A rubber flap hangs across the curved front of a mower deck and stops thrown stones. This part holds the flap's upper edge against the deck. Angles are from straight ahead, about the centre of the front's curve; heights are from the row of screws.

- Flap: 4 mm rubber, outer radius 704 mm, ±26.5°, from 14 mm above the screws to 82 below.
- Steel apron behind the flap, from 19 mm above to 26 below.
- Eleven M6 button-head screws, every 5° from -25° to +25°.
- Grass drags the flap backwards all day, and it must not tear at the screws.
- Rain, stones, vibration.
- One per mower, 200 a year.

Screw heads alone would pull through the rubber. A continuous steel strip spreads their grip over the whole edge.

It is 2 mm S235, laser-cut flat with its holes and then rolled to an inner radius of 704 mm, the flap's outside. The screws sit 61 mm apart, and the strip has to press on the rubber between them too.

At 24 mm high it gives 6.7 mm beside each 10.5 mm screw head. It also stays within the apron, so the rubber is always squeezed against steel. Its top lies 2 mm under the flap's edge. The strip is as long as the flap, ±26.5°, which is 651 mm along the curve, so the last screw still has 18 mm of strip beyond it and the flap's corners can't curl out.

CAD program (CadQuery, mm):

```python
"""Front strip."""

from math import cos, radians, sin
import cadquery as cq

CLEAR = {3: 3.4, 4: 4.5, 5: 5.5, 6: 6.6, 8: 9, 10: 11, 12: 13.5, 16: 17.5}  # clearance holes, ISO 273
FRONT_R = 700
FLAP_T = 4
FLAP_ANGLE = 26.5
STRIP_T, STRIP_H = 2, 24
FLAP_SCREW_ANGLES = range(-25, 26, 5)


def polar(r, angle, centre=(0, 0)):
    return centre[0] + r * cos(radians(angle)), centre[1] + r * sin(radians(angle))


def sector(plane, r, t, half):
    """Draws a strip t thick outside the radius r, half degrees to each side of +x."""
    inner, outer = ([polar(radius, a) for a in (-half, 0, half)] for radius in (r, r + t))
    return (
        plane.moveTo(*outer[0])
        .threePointArc(outer[1], outer[2])
        .lineTo(*inner[2])
        .threePointArc(inner[1], inner[0])
        .close()
    )


def bore(part, d, at, way, length):
    """Drills the part from a point, along a direction."""
    return part.cut(cq.Workplane(cq.Plane(origin=at, normal=way)).circle(d / 2).extrude(length))


STRIP_Z = (-STRIP_H / 2, STRIP_H / 2)
FRONT_STRIP = (FRONT_R + FLAP_T, STRIP_T, FLAP_ANGLE, STRIP_Z, CLEAR[6])


def front_band(r, t, half, heights, hole):
    band = sector(cq.Workplane("XY", origin=(0, 0, heights[0])), r, t, half).extrude(heights[1] - heights[0])
    for a in FLAP_SCREW_ANGLES:
        band = bore(band, hole, (*polar(r - 1, a), 0), (*polar(1, a), 0), t + 2)
    return band


result = front_band(*FRONT_STRIP)
```
